This double gear runs loose on a 2 mm steel pin in the middle of a small gearbox's output shaft. Heights run along the pin from the box's middle plane. The teeth are module 0.5, 20°.

Both mates are nylon and share a parallel axis 12 mm away. A 12-tooth pinion, shift +0.3, from −6.9 to −4.2, drives it at 3:1. It drives a 32-tooth gear, shift −0.15, from 3.3 to 4.9, at 2:1. Between them, on the same far axis, turns a disc 14 mm across from −4.2 to −3.1, with face teeth up to −2.0. On its own pin, a collar ends at −6.9 and the output gear begins at 5.5; that gear may carry a small raised gate mark close to the pin. Stall torque is 0.013 N m. 16,000 a year, greased once.

The gear must reach past a 14 mm disc to connect two meshes at opposite ends of the box. The disc's rim comes to 5 mm from this axis, so everything between the meshes has to be slimmer than that.

A 36-tooth wheel, 1.8 mm wide, sits at −6.7 to −4.9. A neck 9.5 mm across passes the disc with 0.25 mm to spare. From −2.5 to 5.3 the 16 teeth run as one long pinion, which also holds the gear's place along the pin with 0.2 mm free at each end. The diameters only step down, so both rows of teeth draw from the same mould half.

Shifts of −0.3 and +0.15 suit the mates at 12 mm centres. I use acetal because they are nylon. The bore is 2.1 mm and parallel. A dish, 5.8 mm across and 0.5 mm deep, keeps the end face off the neighbour's gate mark.

The part in CadQuery (millimetres):

```python
"""Second gear."""

import math
import cadquery as cq

LEAD_IN = 0.3
MODULE, PRESSURE_ANGLE, BACKLASH = 0.5, 20, 0.1
LARGE = 36
MID_SMALL = 16
SHIFT, MID_SHIFT = 0.3, 0.15
SECOND_Z = (-6.7, -4.9, -2.5, 5.3)
GEAR_BORE = 2.1  # with the shaft's bearings, the centres open by 0.15: contact ratio 1.2
GATE_DISH_D, GATE_DISH_H = 5.8, 0.5
sin, cos, tan = (lambda a, f=f: f(math.radians(a)) for f in (math.sin, math.cos, math.tan))


def turned(point, angle):
    return (point[0] * cos(angle) - point[1] * sin(angle), point[0] * sin(angle) + point[1] * cos(angle))


def turning(outline):
    """A solid of revolution about z from (radius, height) corners."""
    return cq.Workplane("XZ").polyline(outline).close().revolve(360, (0, 0, 0), (0, 1, 0))


def peg(diameter, start, end, draft=0):
    """A round boss or core from one level to another, narrowing by the draft."""
    r = diameter / 2
    return turning([(0, start), (r, start), (r - abs(end - start) * tan(draft), end), (0, end)])


def gear_bore(start, end):
    """A gear's bore is parallel, so that the gear can't rock on its pin."""
    r = GEAR_BORE / 2
    return turning([(0, start), (r + LEAD_IN, start), (r, start + LEAD_IN), (r, end - LEAD_IN), (r + LEAD_IN, end), (0, end)])


def spur(teeth, shift, start, end):
    """Involute teeth from one level to another; the first points along x."""
    pitch_r = MODULE * teeth / 2
    base, tip, root = pitch_r * cos(PRESSURE_ANGLE), pitch_r + MODULE * (1 + shift), pitch_r - MODULE * (1.25 - shift)
    involute = lambda r: math.sqrt((r / base) ** 2 - 1) - math.acos(base / r)
    half = lambda r: math.degrees((math.pi / 2 + 2 * shift * tan(PRESSURE_ANGLE)) / teeth - BACKLASH / (4 * pitch_r) + involute(pitch_r) - involute(max(r, base)))
    at = lambda r, side, k: turned((r, 0), k * 360 / teeth + side * half(r))
    middle = (max(root, base) + tip) / 2
    outline = cq.Workplane("XY", origin=(0, 0, start)).moveTo(*at(root, -1, 0))
    for k in range(teeth):
        outline = (
            outline.threePointArc(at(middle, -1, k), at(tip, -1, k))
            .lineTo(*at(tip, 1, k))
            .threePointArc(at(middle, 1, k), at(root, 1, k))
        )
        if k < teeth - 1:
            outline = outline.lineTo(*at(root, -1, k + 1))
    return outline.close().extrude(end - start)


foot, web, neck, top = SECOND_Z
result = (
    spur(LARGE, -SHIFT, foot, web)
    .union(peg(MODULE * (MID_SMALL + 3), web, neck, draft=3))
    .union(spur(MID_SMALL, MID_SHIFT, neck, top))
    .cut(peg(GATE_DISH_D, top, top - GATE_DISH_H, draft=10))  # clears the output gear's gate mark
    .cut(gear_bore(foot, top - GATE_DISH_H))
)
```
